This is the body of a screw-in gas safety unit, 100,000 a year, at low cost and 22 g at most. Heights run inwards from the mouth of the thermocouple socket.

- Valve body: M24 x 1, 7 mm deep, in a flat face at 10; gas-tight there, tightened by spanner.
- Thermocouple nut: M10 x 1, at least 8 mm of thread.
- Insulator: 7.9 mm flange from 12 to 13, 4.4 mm spigot to 14.5. Takes 1,500 N inwards; held for good.
- O-ring, 2 x 1.5 mm, on a 2.1 mm pin from 14.5 to 16; fitted from the inner end, squeezed 10 to 30%.
- Magnet core: 9.3 mm base from 18 to 21. Takes 100 N; held for good.
- Cover: 13 mm bore, rim at 16.5, three barbs 0.32 mm deep with 35° backs ending at 18.3.
- A 0.6 mm copper wire is joined to the face at 22, about 5.9 mm off the axis.
- Up to 150 °C.

The mass limit rules out brass: this volume, about 6.7 cm³, weighs 57 g in brass and 18 g in aluminium 6061-T6. It is turned from bar at both ends, and the hexagon is milled.

The 22 mm hexagon keeps its corners inside the 26 mm flange. A 22.6 mm relief behind the M24 thread lets the tool run out and leaves the sealing face flat to its root. The M10 thread runs to 10 mm, with a 9 mm bore beyond it for the tap.

The insulator's 1,500 N lands on a shoulder at 13 mm. The seal bore is 4.5 mm, which squeezes the O-ring by 20%. A 20° lead-in opens it to 5.6 mm, so that the ring, 5.1 mm over the pin, enters without being cut.

Core and insulator are each held by two lugs, 1.8 mm wide, staked from the plug's own metal. The groove for the cover has a 35° flank that draws the rim down.

CAD program (FreeCAD, mm):

```python
"""Plug."""

import FreeCAD as App
import Part
from FreeCAD import Vector
from math import cos, radians, sin, tan

HEX_AF, HEX_H, END_FACE_D, HEX_CONE = 22, 6, 21, 30  # the cone chamfers the corners and runs the flats out into the flange
FLANGE_D, FLANGE_Z = 26, 10  # seals on the valve body
THREAD_D, PITCH, THREAD_Z = 24, 1, 16.5  # M24 x 1 into the valve body
RELIEF_D, RELIEF_W = 22.6, 1.5
SOCKET_D, SOCKET_MOUTH_D = 10, 10.6  # M10 x 1 for the thermocouple nut
SOCKET_THREAD, SOCKET_DEPTH = 10, 11.5
SEAT_D, SEAT_Z = 8, 13  # takes the insulator's flange and the nut's force
SEAL_BORE_D, SEAL_LEAD, SEAL_LEAD_ANGLE = 4.5, 1.5, 20  # the O-ring enters from the core's recess, through a mouth of 5.6
SHOULDER_D, SHOULDER_Z, SHOULDER_LEAD = 13, 22, 1  # carries the cover
GROOVE_DEPTH, SNAP_H, SNAP_ANGLE = 0.4, 1.8, 35  # the groove's sloping flank draws the cover down on the plug
RECESS_D, RECESS_Z = 9.5, 18  # seat of the core
LUG_W, CORE_LUG, INSULATOR_LUG = 1.8, 0.6, 0.35  # width and reach of the staked lugs
EDGE = 0.2
INSULATOR_FLANGE = 1
CORE_BASE = 3
BARB = 0.32
INSULATOR_Z = SEAT_Z - INSULATOR_FLANGE


def cone_z(r):
    """Height of the cone in which the hexagon's flats end, at radius r."""
    return HEX_H + (r - HEX_AF / 2) * tan(radians(HEX_CONE))


def turned(points):
    """Solid turned about Z from a profile of (radius, height) points."""
    profile = Part.makePolygon([Vector(r, 0, z) for r, z in points + points[:1]])
    return Part.Face(profile).revolve(Vector(0, 0, 0), Vector(0, 0, 1), 360)


staked = True

flange_r, thread_r, shoulder_r = FLANGE_D / 2, THREAD_D / 2, SHOULDER_D / 2
end_chamfer = (FLANGE_D - END_FACE_D) / 2 * tan(radians(HEX_CONE))
run_out, mouth = (THREAD_D - RELIEF_D) / 2, (SOCKET_MOUTH_D - SOCKET_D) / 2
groove_r, flank = shoulder_r - GROOVE_DEPTH, GROOVE_DEPTH / tan(radians(SNAP_ANGLE))

# hexagon
corner_r = HEX_AF / 2 / cos(radians(30))
corners = [Vector(corner_r * cos(radians(60 * i)), corner_r * sin(radians(60 * i)), 0) for i in range(6)]
plug = Part.Face(Part.makePolygon(corners + corners[:1])).extrude(Vector(0, 0, FLANGE_Z))
# its chamfer
plug = plug.cut(turned([(END_FACE_D / 2, 0), (flange_r, 0), (flange_r, end_chamfer)]))
# flange, relief, thread, snap groove and shoulder
plug = plug.fuse(turned([
    (0, HEX_H), (HEX_AF / 2, HEX_H), (flange_r, cone_z(flange_r)), (flange_r, FLANGE_Z - EDGE), (flange_r - EDGE, FLANGE_Z),
    (RELIEF_D / 2, FLANGE_Z), (RELIEF_D / 2, FLANGE_Z + RELIEF_W), (thread_r, FLANGE_Z + RELIEF_W + run_out),
    (thread_r, THREAD_Z - run_out), (RELIEF_D / 2, THREAD_Z),
    (groove_r, THREAD_Z), (groove_r, THREAD_Z + SNAP_H - flank), (shoulder_r, THREAD_Z + SNAP_H),
    (shoulder_r, SHOULDER_Z - SHOULDER_LEAD), (shoulder_r - BARB, SHOULDER_Z), (0, SHOULDER_Z),
])).removeSplitter()
# socket, insulator's seat, seal bore and recess
plug = plug.cut(turned([
    (0, 0), (SOCKET_MOUTH_D / 2, 0), (SOCKET_D / 2, mouth), (SOCKET_D / 2, SOCKET_THREAD),
    ((SOCKET_D - PITCH) / 2, SOCKET_THREAD), ((SOCKET_D - PITCH) / 2, SOCKET_DEPTH), (SEAT_D / 2, SOCKET_DEPTH), (SEAT_D / 2, SEAT_Z),
    (SEAL_BORE_D / 2, SEAT_Z), (SEAL_BORE_D / 2, RECESS_Z - SEAL_LEAD),
    (SEAL_BORE_D / 2 + SEAL_LEAD * tan(radians(SEAL_LEAD_ANGLE)), RECESS_Z),
    (RECESS_D / 2, RECESS_Z), (RECESS_D / 2, SHOULDER_Z), (0, SHOULDER_Z),
]))
if staked:
    band = Part.makeBox(LUG_W, SHOULDER_D, SHOULDER_Z + 1, Vector(-LUG_W / 2, -SHOULDER_D / 2, 0))
    for bore_d, reach, face_z, held_z in (
        (RECESS_D, CORE_LUG, SHOULDER_Z, RECESS_Z + CORE_BASE),
        (SEAT_D, INSULATOR_LUG, SOCKET_DEPTH, INSULATOR_Z),
    ):
        middle_z, height = (face_z + held_z) / 2, abs(face_z - held_z) / 2
        # two dents of the staking punch
        dents = Part.makeCylinder(bore_d / 2 + reach, height, Vector(0, 0, min(face_z, middle_z)))
        plug = plug.cut(dents.common(band))
        # the lugs that it pushes over the core or the insulator
        base = Vector(0, 0, min(held_z, middle_z))
        lugs = Part.makeCylinder(bore_d / 2, height, base).cut(Part.makeCylinder(bore_d / 2 - reach, height, base))
        plug = plug.fuse(lugs.common(band)).removeSplitter()

result = plug
Part.show(result)
```
